At each end of a busway plug-in unit a bracket ties the box to the fitter's hanger strap, up to 4.8 mm thick, whose place and angle vary from site to site. With the end wall's outer face as datum, the wall offers a single M5 thread, and a loose jaw, 40 mm wide and 34 mm deep, is drawn up against the bracket by an M5 screw that runs parallel to the wall, 20 mm out. Two brackets share the unit's 150 N and the hook stick's 130 N, so each takes 140 N; they may stand out 60 mm at most, work in dry rooms, and 6,000 are needed a year.

Since the strap's position isn't known, the bracket has to be adjustable on one screw. Its upright has a slot 5.5 mm wide that gives 20 mm of slide, and with only one screw in it the bracket can also be tilted to the strap's angle before tightening.

The leg that meets the strap stands out 34 mm, well within the 60 mm allowed, and matches the jaw. A 6.4 mm hole takes a clinched M5 nut 20 mm out, so the fitter needs only a screwdriver and no loose nut overhead.

It is one L of S235 steel, 40 mm wide and 2.28 mm thick, laser cut and bent once. If the strap bears at the very tip, the upright can see 140 x 33 / (34.5 x 2.28^2 / 6) = 155 MPa beside its slot; close to the screw it is about 89 MPa. DC01 can be counted on for a yield of only 140 MPa, so with the strap at the tip an upright of that steel would be 11% over and could stay bent. That is why the steel is S235, whose 235 MPa is 1.5 times the 155 MPa at the same thickness.

The slot begins far enough up for the screw's 9.5 mm head to sit clear of the bend. The free corners are rounded to 4 mm, and the leg has two further short slots.

CAD program (OpenSCAD, mm):

```openscad
// Clamp bracket.

$fn = 96;

MEDIUM = 2.28;  // S235 sheet; DC01 could stay bent
BAR = 4.76;
CLEAR_5 = 5.5;
CLINCH_5 = 6.4;
CLAMP_WIDTH = 40;
CLAMP_REACH = 34;
CLAMP_DROP = 12;
CLAMP_SCREW = 20;

height = 46;
corner = 4;
eps = 0.01;

function arc(centre, r, from, to, steps = 24) =
    [for (i = [0 : steps])
        let (a = from + (to - from) * i / steps)
        centre + r * [cos(a), sin(a)]];

// Upright and foot, bent to one thickness inside.
module bent(width, thickness) {
    inside = thickness;
    outside = inside + thickness;
    centre = [-outside, inside];

    rotate([90, 0, 90])
        linear_extrude(width, center = true)
            polygon(concat(
                [[0, height], [-thickness, height]],
                arc(centre, inside, 0, -90),
                [[-CLAMP_REACH, 0], [-CLAMP_REACH, -thickness]],
                arc(centre, outside, -90, 0)
            ));
}

// Slot along y, centred.
module slot(between, d) {
    hull()
        for (y = [-between / 2, between / 2])
            translate([0, y]) circle(d = d);
}

// What a fillet takes off a corner that points to +x +y.
module corner_waste(r) {
    difference() {
        square(r + eps);
        circle(r);
    }
}

module rounded_corners(r) {
    for (side = [0, 1])
        mirror([side, 0, 0]) {
            // end of the foot
            translate([CLAMP_WIDTH / 2 - r, r - CLAMP_REACH, -MEDIUM - eps])
                linear_extrude(MEDIUM + 2 * eps)
                    mirror([0, 1]) corner_waste(r);
            // top of the upright
            translate([CLAMP_WIDTH / 2 - r, eps, height - r])
                rotate([90, 0, 0])
                    linear_extrude(MEDIUM + 2 * eps)
                        corner_waste(r);
        }
}

module clamp_holes(screw_hole) {
    linear_extrude(2 * BAR, center = true) {
        for (y = [-14.5, -26.5])
            translate([5.5 - CLAMP_WIDTH / 2, y]) slot(9.5 - 5.5, 5.5);
        translate([0, -CLAMP_SCREW]) circle(d = screw_hole);
    }
}

difference() {
    bent(CLAMP_WIDTH, MEDIUM);
    rounded_corners(corner);
    clamp_holes(CLINCH_5);
    translate([0, eps, CLAMP_DROP + 10])
        rotate([90, 0, 0])
            linear_extrude(MEDIUM + 2 * eps)
                slot(20, CLEAR_5);
}
```
